- Keeps the cables on a robot's base axis out of the gearbox oil around them.
- Datum: the lower face of the gearbox's fixed output, heights upward.
- Lower end: a 70 mm seat in that output, from 2 to 20 mm, over a shoulder with a 62 mm hole. The joint must be oil-tight and never turn.
- A hollow gear shaft, bore 73 mm, spins round the tube from 21 to 150 mm, at about 800 rpm.
- Upper end: a 70 × 90 × 10 mm lip seal in the column, from 187 to 197 mm, turning round the tube at up to 30 rpm.
- Inside: a 15 mm power bundle, a 5 mm data cable and eight lines of 5 to 8 mm. They twist and slide, and need at least 55 mm clear.
- Quantity: 1,000 a year.

The lip seal needs a round, finely ground track of at least 45 HRC. C45 tube is far softer as it comes, so I turn this from it, induction-harden the top 15 mm and then grind the outside. One ground diameter, 70.07 mm, serves both ends. At the bottom it gives 0.07 mm of interference over 16.5 mm of the 18 mm seat, which holds the tube still and closes the joint without a further seal. Higher up it leaves almost 1.5 mm to the spinning shaft.

The bore is 62 mm. That matches the hole under the shoulder, so that a cable need meet no step there, and it leaves a 4 mm wall that stays round when pressed.

The tube is 199 mm long and ends 4 mm above the seal, which keeps the lip off the end edge. The top tapers by 2.1 mm over 5 mm to lead the lip on, and a shorter taper at the bottom starts the press fit. A lip for a 70 mm shaft needs a lead-in from 66 mm, or the edge may cut it. This taper ends at 65.9 mm; one of 0.7 mm over 2 mm would still be 68.7 mm across at its end. It starts at 196 mm, still above the lip, which sits in the seal's lower half.

The upper mouth of the bore is chamfered 0.8 mm for the cables. At the lower mouth the same chamfer would leave a groove 0.8 mm deep over the shoulder's square edge, where a sliding cable can catch. That mouth is only deburred, by 0.2 mm at most.

The part in CadQuery (millimetres):

```python
"""A1 cable tube."""

import cadquery as cq

TUBE_PRESS = 0.001
tube = (70, 62)  # outside, bore
TUBE_SEAT = (2, 20)  # the cable tube's seat in a hollow carrier
TUBE_SEALS = (90, 10, 187)
TUBE_LEADS = (2.1, 5)  # the taper that leads the seal's lip on: inward, and along the tube
TUBE_DEBUR = 0.2  # at the lower mouth, where a chamfer would leave a groove over the carrier's shoulder

outer, inner, end = round(tube[0] * (1 + TUBE_PRESS) / 2, 3), tube[1] / 2, TUBE_SEALS[2] + TUBE_SEALS[1] + 4
lead, lead_l = TUBE_LEADS

outside = [
    (outer - 0.5, TUBE_SEAT[0]),
    (outer, TUBE_SEAT[0] + 1.5),
    (outer, end - lead_l),
    (outer - lead, end),
]
inside = [
    (inner + TUBE_DEBUR, TUBE_SEAT[0]),
    (inner, TUBE_SEAT[0] + TUBE_DEBUR),
    (inner, end - 0.8),
    (inner + 0.8, end),
]

result = (
    cq.Workplane("XZ")
    .polyline([*outside, *inside[::-1]])
    .close()
    .revolve(360, (0, 0, 0), (0, 1, 0))
)
```
